Between a drone's two wing halves is a 200 mm wide bay, open below, where the wing sits on the body. Design the sheet that closes it. x runs aft from the leading edge, y sideways from the middle.

- The wing's flat underside runs to x 1,130. In front, a cover's lip ends at x 60.
- The wing halves start at y ±100; the sheet may reach 15 mm under them.
- It is glued on supports 60 mm wide along the middle.
- Two posts, 12 mm thick along x and 86 mm wide, pass through at x 270 and 706.
- In the cold the supports creep forward against the posts: 1.6 mm at the first, 4 mm at the second.
- Leads rise through an opening 50 × 36 mm centred at x 110.
- Height available: 0.5 mm.
- Air pressure up to 50 Pa; -60 to 50 °C.
- Quantity: two a year.

With 0.5 mm of height and only air pressure to carry, a flat sheet of 0.4 mm is enough if it is stiff across the body. Pressure from below rests it on the wing halves, so it needs no frame; against suction only its own stiffness holds the side edges. Each side stands out 78 mm from the supports, and 50 Pa would bend the edge of a 0.3 mm PET sheet down by some 30 mm. So the sheet is carbon fibre in epoxy, its fibres running across the body, with a thin glass scrim on both faces against splitting. With 80 GPa across, a strip 1 m long has a bending stiffness of 0.43 N m², and its edge bends down by 50 × 0.078⁴ / (8 × 0.43) m, or 0.5 mm. The sheet weighs 140 g, some 45 g more than the PET one, and leaves 0.1 mm of the height for glue. Its hold against suction is still to be tested. So are the glue and the side edges at -60 °C, since lengthwise the sheet shrinks some 3 mm per metre less than the supports. That can press its edges into waves 2 to 3 mm deep, which would open the joints. A router cuts it in one pass.

The sheet is 216 mm wide and so reaches 8 mm under each wing half, which covers the joint. It runs from x 61, 1 mm behind the front cover's lip, to the trailing edge at x 1,130.

The post openings settle the rest. The sheet is glued to supports that move while the posts stand still. Each opening is 22 mm long for a 12 mm post, or 5 mm free in front and behind, against a creep of 4 mm at worst. Across the body nothing creeps, so 0.5 mm a side will do. The leads' opening matches the one below it, with 8 mm corner radii.

The model, in build123d:

```python
"""Centre floor: carbon fibre laminate, its fibres along y."""

from build123d import *

CHORD = 1130
STRIP_W, STRIP_T, STRIP_LIP = 216, 0.4, 60  # the sheet's width and thickness, and where the front cover's lip ends
SADDLE_Y = 43
POST_X = (270, 706)
POST_T = 12
SEAT_GAP = 5
RISER_X, RISER_L, RISER_W = 110, 50, 36  # where the leads rise from the pod into the wing


def plate(sketch, thickness):
    with BuildPart() as part:
        extrude(sketch, amount=thickness / 2, both=True)
    return part.part


with BuildSketch() as floor:
    with Locations((STRIP_LIP + 1, 0)):
        Rectangle(CHORD - STRIP_LIP - 1, STRIP_W, align=(Align.MIN, Align.CENTER))
    with Locations(*[(x, 0) for x in POST_X]):
        Rectangle(POST_T + 2 * SEAT_GAP, 2 * SADDLE_Y + 1, mode=Mode.SUBTRACT)
    with Locations((RISER_X, 0)):
        RectangleRounded(RISER_L, RISER_W, 8, mode=Mode.SUBTRACT)

result = plate(floor.sketch, STRIP_T)
```
